- Rear cover of a robotic thumb: closes it over the motor and completes its human shape.
- Datum: the thumb's bending axis; Z to the tip, X to the back, Y across. Sizes in mm.
- Front shell: 1.4 wall. Its edge runs through (x, z) = (7.6, 22), (7.6, 42), (4.5, 55), (0.5, 66), (−2, 76). A flat seat at x = 3, z = 61 brings an M2 screw from the front, which reaches 3 past the seat.
- Cuff: a sleeve round the thumb's foot that ends at z = 22, where it is 23.6 wide and reaches x = 20; 1.4 wall. It slides on later, from the back.
- Motor: 13 across, reaching x = 16, up to z = 53.
- No screw may show on the back.
- Pinch loads go through the front shell; this cover sees handling and knocks.
- Indoors, painted to match its neighbours. 300 a year.

One hidden screw has to hold a long curved cover, so the other edges must hook in. PA12 is tough against knocks. Sintering it forms the hooks and the boss with no tool, which suits 300 a year, and paint hides the grain.

The wall is 1.4 mm, measured level, like the neighbours', and clears the motor. Square to the skin it is about 1.1 mm where the back slopes in below the nail. Under the nail the inner face lies 1.4 mm square behind both the flat and its shallow run-out. A level shift that suits the flat alone would leave only 0.7 mm in a strip along the nail's lower edge, about 11 mm wide and 1.5 mm high, and a knock would crack it there first. At the foot a tongue, 6 mm wide and 1.5 mm thick, reaches 3 mm under the cuff. It starts at x = 16.4, just off the motor. Along each side a lip from z = 27 to 40 laps 2 mm behind the front shell's edge, so that edge can't be pushed in when the thumb is squeezed.

Near the tip a 6.4 mm boss meets the front shell's seat at x = 3. Its 3 mm hole, 4.5 mm deep, takes a threaded M2 insert, since threads cut in nylon wear out. A 0.2 mm gap along the seam allows for paint. The tip's back is flattened like a nail.

The part in CadQuery (millimetres):

```python
"""Thumb back."""

import math
import cadquery as cq

THUMB_WALL = 1.4
CUFF_Z = 22
NAIL_SCREW_Z = 61
THUMB_ROWS = [  # z, x from, x to, half width, x of the widest line
    (-18, -9, 16, 9.5, 4), (-4, -10, 17.2, 10.5, 4), (3, -10.5, 17.8, 11.2, 4),
    (12, -9.5, 18.8, 11.6, 6), (21, -7.2, 20, 11.8, 7.5), (34, -4.4, 20.6, 11.6, 8), (46, -2.8, 20, 11, 7.5), (53, -3.8, 18.4, 10.6, 6),
    (60, -7.6, 13.4, 10.2, 3.5), (66, -8, 8.2, 9, 0.8), (70, -6.2, 5.2, 7, 0), (72.4, -3.7, 3.6, 4.8, 0.2), (73.3, -1.4, 2.8, 2.6, 0.8),
]
THUMB_SEAM = [(7.6, CUFF_Z), (7.6, 42), (4.5, 55), (0.5, 66), (-2, 76)]
LIP_Y = 8.5
LIP_Z = 27
LIP_L = 13
LIP_LAP = 2
NAIL = [(0.4, 74), (7, 65.5), (12, 63.5)]  # x and z of the flat on the tip's back, and of its run-out
SEAM_GAP = 0.2
BOSS_D = 6.4


def polar(r, angle):
    return r * math.cos(math.radians(angle)), r * math.sin(math.radians(angle))


def totals(steps):
    """The running total before each step, and after the last."""
    run = [0]
    for step in steps:
        run.append(run[-1] + step)
    return run


def step_at(run, s):
    """The index of the step that s falls in."""
    return min(sum(r <= s for r in run), len(run) - 1) - 1


def eased(rows, count):
    """Rows at even steps, on curves that pass through the given ones and never overshoot them."""
    steps = [math.hypot(b[0] - a[0], max(abs(v - u) for u, v in zip(a[1:4], b[1:4]))) for a, b in zip(rows, rows[1:])]
    rates = [[(v - u) / h for u, v in zip(a, b)] for a, b, h in zip(rows, rows[1:], steps)]
    slopes = [rates[0], *([2 * p * q / (p + q) if p * q > 0 else 0 for p, q in zip(a, b)] for a, b in zip(rates, rates[1:])), rates[-1]]
    run, out = totals(steps), []
    for i in range(count):
        s = i * run[-1] / (count - 1)
        k = step_at(run, s)
        t, h = (s - run[k]) / steps[k], steps[k]
        out.append([(1 + 2 * t) * (1 - t) ** 2 * a + t * (1 - t) ** 2 * h * p + t * t * (3 - 2 * t) * b + t * t * (t - 1) * h * q
                    for a, b, p, q in zip(rows[k], rows[k + 1], slopes[k], slopes[k + 1])])
    return out


def spaced(points, count):
    """count points at even steps along a line of points, without its last."""
    run = totals((b - a).Length for a, b in zip(points, points[1:]))
    out = []
    for k in range(count):
        s = run[-1] * k / count
        i = step_at(run, s)
        out.append(points[i] + (points[i + 1] - points[i]) * ((s - run[i]) / (run[i + 1] - run[i])))
    return out


def oval(z, x0, x1, w, cx, power, count):
    """A level outline from -x by way of -y, count points to each half. Power 2 is an ellipse, 4 is full."""
    fine = []
    for k in range(241):
        c, s = polar(1, 180 + 1.5 * k)
        r = (abs(c) ** power + abs(s) ** power) ** (-1 / power)
        fine.append(cq.Vector(cx + r * c * (x1 - cx if c > 0 else cx - x0), r * s * w, z))
    return spaced(fine[:121], count) + spaced(fine[120:], count)


def skin(rings, start=0):
    """The solid lofted through level rings of points."""
    wires = []
    for ring in rings:
        edge = cq.Edge.makeSpline(ring[start:] + ring[:start], periodic=True, parameters=list(range(len(ring) + 1)))
        wires.append(cq.Wire.assembleEdges([edge]))
    return cq.Workplane(obj=cq.Solid.makeLoft(wires))


def shrunk(rows, wall, signs):
    """Rows of a body with round ends, a wall smaller all round; signs says which way each column moves."""
    first, last = rows[0][0], rows[-1][0]
    ends = lambda z: max(0, 1 - (z - first) / 10) ** 2 - max(0, 1 - (last - z) / 10) ** 2
    return [(z + wall * ends(z), *(v + s * wall * math.sqrt(1 - 0.95 * ends(z) ** 2) for v, s in zip(rest, signs))) for z, *rest in rows]


def thumb_body(wall=0.0):
    rows = eased(shrunk(THUMB_ROWS, wall, (1, -1, -1, 0)), 36)
    return skin([oval(z, x0, x1, w, cx, 2.4, 12) for z, x0, x1, w, cx in rows], start=13)


def thumb_zone(*corners):
    return cq.Workplane("XZ").polyline(corners).close().extrude(30, both=True)


def behind_seam(gap=0.0):
    """All that lies on the back's side of the thumb's long seam."""
    seam = [(x + gap, z + gap) for x, z in THUMB_SEAM]
    zone = thumb_zone(*seam, (40, seam[-1][1]), (40, seam[0][1]))
    return zone.edges(cq.selectors.BoxSelector((-1, -1, 40), (10, 1, 70))).fillet(40)


def beyond_nail(wall=0.0):
    """All that lies beyond the nail, or beyond a face that lies a wall's thickness square behind its flat and its run-out."""
    line = [(x - 0.62 * wall, z - 0.83 * wall) for x, z in NAIL]
    return thumb_zone(*line, (30, line[-1][1]), (30, line[0][1]))


NAIL_SEAT = (3, 0, NAIL_SCREW_Z)

back = (
    thumb_body()
    .intersect(behind_seam(SEAM_GAP))
    .cut(thumb_body(THUMB_WALL).cut(beyond_nail(THUMB_WALL)))
)

# Two lips inside the front shell, a tab under the cuff, and a screw boss
mid_wall = thumb_body(THUMB_WALL / 2)
for reach, body in ((SEAM_GAP, mid_wall), (-LIP_LAP, thumb_body(THUMB_WALL + SEAM_GAP))):
    lips = (
        cq.Workplane("XY", origin=(THUMB_SEAM[0][0] + reach, 0, LIP_Z))
        .rarray(1, LIP_Y + 14, 1, 2)
        .box(3 - reach, 14 - LIP_Y, LIP_L, centered=(False, True, False))
    )
    back = back.union(lips.intersect(body))

tab_root = cq.Workplane("XY", origin=(16.4, 0, CUFF_Z + 0.5)).box(8.6, 6, 3, centered=(False, True, False))
tab = cq.Workplane("XY", origin=(16.4, 0, CUFF_Z - 3)).box(1.5, 6, 4, centered=(False, True, False))
boss = cq.Workplane("YZ", origin=NAIL_SEAT).circle(BOSS_D / 2).extrude(12)
screw_hole = cq.Workplane("YZ", origin=NAIL_SEAT).circle(3 / 2).extrude(4.5)

back = (
    back.union(tab_root.intersect(mid_wall))
    .union(tab)
    .union(boss.intersect(mid_wall))
    .cut(beyond_nail())
    .cut(screw_hole)
)

result = back
```
